- Carries a vertical water jet right through a dry pressure hull, and holds the thruster that makes it.
- Sea water inside at up to 3 MPa; air outside it within the hull.
- Datum: hull axis, heights positive upward.
- Hull: 6061 aluminium, 216 mm outside, 200 mm inside, with a 122.3 mm hole at top and bottom; both joints must be watertight for good.
- Thruster: enters from below. Its four-armed mount is 98.7 mm across and 14 mm high, centred at −118, and held by four M4 screws from outside at 45° to the hull. The propeller is 95 mm across.
- Above, an inlet of 98 mm bore begins at +125.
- Below, the jet leaves through a floor at −199.
- Quantity: 30 a year.

Inside the hull this is a pipe under inner pressure. With a 98 mm bore and a 3.5 mm wall, hoop stress is 3.0 × 49/3.5 = 42 MPa. The welded seams are the hard places, because there the hull's wall is cut away and the metal is softened.

So the pipe has collars 122 mm across, with 12 mm of wall. A pipe of that size meets the hull's wall between 79 and 108 mm from the axis, and the collars run from 72 to 112 mm to cover it. The estimate for the welds is then under 90 MPa, of the 115 MPa or so that 6061 keeps as welded, to be proved by a pressure test.

It is turned from thick 6061 tube, which welds to a hull of the same alloy. A 2 mm lip on the upper collar hangs it on the hull's crown, so it needs no jig for height.

After welding, the lower end is bored to 98.8 mm up to a shoulder at −111, which stops the thruster's mount. The pipe ends at −171 and +124.

The part in CadQuery (millimetres):

```python
"""Tunnel. Hangs on the hull by its lip for welding. Its collars keep the welds under 90 MPa at 300 m. The spider's seat is bored afterwards.
Heights count upward from the ground that the vehicle stands on, 221 below the hull's axis."""

import cadquery as cq

AXIS_Z = 221  # the hull's axis, over the ground
DIAGONALS = (45, 135, 225, 315)
CLEAR = {2.5: 2.9, 3: 3.4, 4: 4.5, 5: 5.5, 6: 6.6}  # clearance holes of M2.5 to M6 screws
EDGE = 0.5
HULL_R = 108
DUCT_D = 108
DUCT_BORE = 98
TUNNEL_FROM, TUNNEL_TO = 50, 345  # heights over the ground
COLLAR_D, COLLAR, COLLAR_LIP = 122, (72, 112), 2  # the tunnel is thick where it crosses the hull, from and to these distances from the axis
TUNNEL_WAIST_D = 105
SPIDER_L = 14
SPIDER_SEAT_D = DUCT_BORE + 0.8
VERTICAL_SPIDER_Z = 103

r, bore, seat, shoulder = DUCT_D / 2, DUCT_BORE / 2, SPIDER_SEAT_D / 2, VERTICAL_SPIDER_Z + SPIDER_L / 2
collar, thin, (inner, outer), crown = COLLAR_D / 2, TUNNEL_WAIST_D / 2, COLLAR, AXIS_Z + HULL_R
waist = inner - 2 * (collar - thin)
lip = collar + COLLAR_LIP

# Half a section in (radius, z), revolved about z
tunnel = (
    cq.Workplane("XZ")
    .polyline([
        (seat, TUNNEL_FROM + EDGE), (seat + EDGE, TUNNEL_FROM),
        (r - EDGE, TUNNEL_FROM), (r, TUNNEL_FROM + EDGE),
        (r, AXIS_Z - outer),
        (collar - 1, AXIS_Z - outer), (collar, AXIS_Z - outer + 1),
        (collar, AXIS_Z - inner), (thin, AXIS_Z - waist),
        (thin, AXIS_Z + waist), (collar, AXIS_Z + inner),
        (collar, crown), (lip, crown),
        (lip, AXIS_Z + outer - EDGE), (lip - EDGE, AXIS_Z + outer),
        (r, AXIS_Z + outer),
        (r, TUNNEL_TO - EDGE), (r - EDGE, TUNNEL_TO),
        (bore + 1, TUNNEL_TO), (bore, TUNNEL_TO - 1),
        (bore, shoulder), (seat, shoulder),
    ])
    .close()
    .revolve(360, (0, 0), (0, 1))
)

screw_hole = cq.Workplane("YZ", origin=(0, 0, VERTICAL_SPIDER_Z)).circle(CLEAR[4] / 2).extrude(collar)
for angle in DIAGONALS:
    tunnel = tunnel.cut(screw_hole.rotate((0, 0, 0), (0, 0, 1), angle))

result = tunnel
```
